- Holds the outer ring of a servo motor's fixed bearing in the front flange, against 138 N along the shaft.
- Datum: the bearing's rear face, on the shaft's axis.
- Bearing: outer ring 47 mm outside and 38.4 mm inside at its face; the inner ring, 28.6 mm, turns at up to 6000 rpm.
- Flange: hub 54 mm across, ending 0.2 mm ahead of the datum, with M3 threads at radius 29.5 at 90°, 210° and 330°.
- The potted winding begins 4 mm behind the datum. Posts at radius 38.2 and beyond come closer.
- The screws are driven from behind, past a rotor of 49.4 mm.
- Inside a closed motor, warm and dry.
- 20,000 a year.

With 4 mm between bearing and winding, the clamp has to be a flat plate with nothing standing out of it. I take 3 mm S355, blanked in one stroke and zinc plated, with countersunk screws. The sinks are 6.72 mm wide and about 1.7 mm deep, which leaves 1.3 mm of steel under the heads.

The 40 mm bore lets the plate press on the outer ring over 3.2 mm of its width and stay well clear of the turning inner ring. As the flange's hub stops 0.2 mm short, the plate seats on the bearing and not on the hub.

A 56 mm disc covers ring and hub. Only the three screws need more, so each has an ear 11 mm wide, its corners rounded at 5 mm. The ears end at radius 35, inside the winding's posts.

The model, in CadQuery:

```python
"""Bearing keeper. Its rear face, with the sinks, lies at z = 0; the datum, the bearing's rear face, is at z = 3, and +Z points to the shaft end."""

import math
import cadquery as cq


def sin(degrees):
    return math.sin(math.radians(degrees))


def cos(degrees):
    return math.cos(math.radians(degrees))


def tan(degrees):
    return math.tan(math.radians(degrees))


def polar(radius, degrees):
    return radius * cos(degrees), radius * sin(degrees)


def swung(corner, degrees):
    x, y, radius = corner
    return x * cos(degrees) - y * sin(degrees), x * sin(degrees) + y * cos(degrees), radius


CLEAR = {2.5: 2.9, 3: 3.4, 4: 4.5, 5: 5.5}
KEEPER_T, KEEPER_BORE, KEEPER_D, KEEPER_EAR_R, KEEPER_SCREW_R = 3, 40, 56, 5.5, 29.5
KEEPER_ANGLES = (90, 210, 330)
KEEPER_SCREWS = [polar(KEEPER_SCREW_R, a) for a in KEEPER_ANGLES]
KEEPER_THREAD = 3
SINK_D = 6.72


def rounded(before, corner, after):
    """Start, middle and end of the arc that rounds a corner (x, y, radius)."""
    point, radius = cq.Vector(*corner[:2]), corner[2]
    back, on = ((cq.Vector(*c[:2]) - point).normalized() for c in (before, after))
    half = math.degrees(back.getAngle(on)) / 2
    return [
        point + back * (radius / tan(half)),
        point + (back + on).normalized() * (radius * (1 / sin(half) - 1)),
        point + on * (radius / tan(half)),
    ]


def outline(corners):
    """A closed outline through corners (x, y, radius)."""
    turns = [rounded(corners[k - 1], c, corners[(k + 1) % len(corners)]) for k, c in enumerate(corners)]
    first = turns[-1][-1]
    sketch = cq.Workplane("XY").moveTo(first.x, first.y)
    for start, middle, end in turns:
        sketch = sketch.lineTo(start.x, start.y).threePointArc(middle, end)
    return sketch.close()


def arc_corners(radius, first, last, lead, end_r, count=2):
    """Corners for an arc about the origin that runs out straight over lead degrees at both ends."""
    half = (last - first - 2 * lead) / (2 * count)
    apexes = [(*polar(radius / cos(half), first + lead + k * half), radius - 0.01) for k in range(1, 2 * count, 2)]
    return [(*polar(radius / cos(lead), first), end_r), *apexes, (*polar(radius / cos(lead), last), end_r)]


def eared_ring(d, ears, ear_x, ear_r):
    """Corners of a disc with ears at those angles."""
    root, span = math.degrees(math.asin(ear_r * cos(5) / (d / 2))), 360 / len(ears)
    tip = [(ear_x + ear_r, y, ear_r - 0.5) for y in (-ear_r, ear_r)]
    return [swung(c, a) for a in ears for c in (*tip, *arc_corners(d / 2, root, span - root, 5, 1.5))]


def keeper_corners():
    return eared_ring(KEEPER_D, KEEPER_ANGLES, KEEPER_SCREW_R, KEEPER_EAR_R)


# The rear face looks along -Z, so its local y runs along -Y
rear = cq.Workplane(cq.Plane(origin=(0, 0, 0), xDir=(1, 0, 0), normal=(0, 0, -1)))

keeper = (
    outline(keeper_corners())
    .extrude(KEEPER_T)
    .copyWorkplane(rear)
    .pushPoints([(0, 0)])
    .hole(KEEPER_BORE)
    .copyWorkplane(rear)
    .pushPoints([(x, -y) for x, y in KEEPER_SCREWS])
    .cskHole(CLEAR[KEEPER_THREAD], SINK_D, 90)
)

result = keeper
```
